- The job: drive a record player's flat belt from its motor. Heights are from the belt's middle.
- Motor shaft: 3 mm, pointing up, ending at −5 mm; the motor's own boss ends at −23.5 mm. 250 rpm, or 338 rpm at the higher speed.
- Belt: rubber, 4 mm wide, 0.6 mm thick, to a 102 mm wheel that must turn at 33 1/3 rpm within 0.7%.
- Nothing else guides the belt up or down.
- The deck fills −17 to −10.5 mm, with a 16 mm hole through which the pulley is lifted from below, already on its motor.
- The glass platter's underside is at +7.5 mm.
- It must be possible to fix it to the shaft and take it off again.
- 10,000 a year.

Speed sets the diameter. The wheel measures 102.6 mm at the belt's middle, so the pulley needs 102.6 x 33.33 / 250 = 13.68 mm there, 13.08 mm bare. I choose 13.1 mm, 0.15% fast. That leaves about 0.075 mm of diameter error before the limit, so it is turned, in aluminium 6061, with crown and bore in one chucking to keep them concentric.

The face is 8 mm wide, twice the belt, and 0.15 mm lower in radius at its edges: this crown draws the belt to the middle.

The shaft stops 5 mm short of the belt's middle. I therefore extend a 12 mm hub down to −16 mm, which puts 11 mm of shaft in the bore and clears the deck's hole by 2 mm all round. An M3 set screw at −7.5 mm bears on the shaft 2.5 mm below its end, and sits 3 mm above the deck where a key can reach it.

The model, in CadQuery:

```python
"""Pulley."""

import cadquery as cq

edge = 0.3
m3 = 3
axle_d = 3
pulley_d, pulley_w, crown, pulley_hub, pulley_l, pulley_screw_z = 13.1, 8, 0.15, 12, 20, -7.5


def rod(d, z0, z1):
    return cq.Workplane("XY", origin=(0, 0, z0)).circle(d / 2).extrude(z1 - z0)


r, w = pulley_d / 2, pulley_w / 2
pulley = (
    cq.Workplane("XZ")
    .moveTo(r - crown, -w)
    .threePointArc((r, 0), (r - crown, w))
    .lineTo(0, w)
    .lineTo(0, -w)
    .close()
    .revolve(360, (0, 0, 0), (0, 1, 0))
    .union(rod(pulley_hub, w - pulley_l, -w))
    .cut(rod(axle_d, w - pulley_l, w))
    .faces("<Z")
    .edges()
    .chamfer(edge)
)
screw_hole = cq.Workplane("YZ", origin=(0, 0, pulley_screw_z)).circle(m3 / 2).extrude(pulley_hub)

result = pulley.cut(screw_hole)
```
